A hose reel's bearing housing has to be held inside a frame of 90 × 40 mm box tube with 2.5 mm walls. From the bearing's axis, the frame's rear leg has its face 227 mm behind and its top member has its underside 110 mm above. 176 mm in front, that underside turns down at 42 degrees. The mitred corners have weld beads. The housing has an 84 mm spigot and six M6 screws on a 112 mm circle. A chain cover needs M6 threads at (85, -55), (205, -58) and (85, 92), rearward and upward. The shaft overhangs: up to 2.4 kN acts 93 mm from the plate and 4 kN of chain pull 32 mm from it. The yearly need is 120.

The overhung loads try to tip the housing, up to 2.4 × 93 + 4 × 32 = 351 N m. A plate held along one edge would load one thin tube wall. This one is welded to the rear leg, the top member and the slope, so it is held on both sides of the bore.

It is 8 mm S235, laser-cut, which welds to the tubes and gives the M6 threads 8 mm of length. The 84 mm seat is bored afterwards, since a laser edge is too rough to locate a bearing housing.

The corners stop 12 mm short of the frame's corners and clear their weld beads. The lower edge is 75 mm below the axis, which takes in the lower cover screws. Two round windows, 130 and 70 mm, are cut beside the bore.

The model, in build123d:

```python
"""Bearing plate. Welded to the upright's rear, top and slope, so that the overhung shaft's housing is held on both sides; its corners clear the mitres' welds."""

from collections import namedtuple
from math import cos, radians, sin, tan
from build123d import *

Section = namedtuple("Section", "w h wall r")


def polar(r, angle, centre=(0, 0)):
    return centre[0] + r * cos(radians(angle)), centre[1] + r * sin(radians(angle))


def circle_of(d, count, start=0):
    return [polar(d / 2, start + 360 * k / count) for k in range(count)]


UPRIGHT_TUBE = Section(90, 40, 2.5, 5)
SHOULDER_Z = 1090
SIDE_TOP = 1240
SLOPE = 42
UPRIGHT_L = 625
SLOPE_RUN = (SIDE_TOP - SHOULDER_Z) / tan(radians(SLOPE))
MITRES = ((90 - SLOPE) / 2, SLOPE / 2, 45)
COVER_SCREWS = [(85, -55), (205, -58), (85, 92)]
LOW_AXIS = (358, 1090)
DISC_BOLTS = circle_of(112, 6)
HOUSING_D = 84
BEARING_PLATE_T = 8


def outline(points):
    """A polygon; a third number rounds that corner."""
    with BuildSketch() as sketch:
        flat = [p[:2] for p in points]
        clockwise = sum(a[0] * b[1] - a[1] * b[0] for a, b in zip(flat, flat[1:] + flat[:1])) < 0
        Polygon(*(flat[::-1] if clockwise else flat), align=None)
        for p in points:
            if len(p) > 2:
                fillet(sketch.vertices().sort_by_distance((*p[:2], 0))[0], p[2])
    return sketch.sketch


def plate(points, t, bores=()):
    """A flat blank on z = 0, with holes as (diameter, centres)."""
    with BuildPart() as part:
        with BuildSketch():
            add(outline(points))
            for d, centres in bores:
                with Locations(*centres):
                    Circle(d / 2, mode=Mode.SUBTRACT)
        extrude(amount=t)
    return part.part


BEARING_PLATE_DROP, SLOPE_REACH, MITRE_RELIEF, BEARING_PLATE_WINDOWS = 75, 50, 12, [(130, [(146, 17)]), (70, [(-105, 52)])]

rear, top = UPRIGHT_L - UPRIGHT_TUBE.h - LOW_AXIS[0], SIDE_TOP - UPRIGHT_TUBE.h - LOW_AXIS[1]
knee = SLOPE_RUN + UPRIGHT_TUBE.h * tan(radians(MITRES[1])) - LOW_AXIS[0]
on_slope = [(knee - d * cos(radians(SLOPE)), top - d * sin(radians(SLOPE))) for d in (MITRE_RELIEF, SLOPE_REACH)]
edge = [(-45, -BEARING_PLATE_DROP, 40), (rear, -BEARING_PLATE_DROP), (rear, top - MITRE_RELIEF), (rear - MITRE_RELIEF, top), (knee + MITRE_RELIEF, top), *on_slope]

result = plate(edge, BEARING_PLATE_T, [(HOUSING_D, [(0, 0)]), (6, DISC_BOLTS + COVER_SCREWS), *BEARING_PLATE_WINDOWS])
```
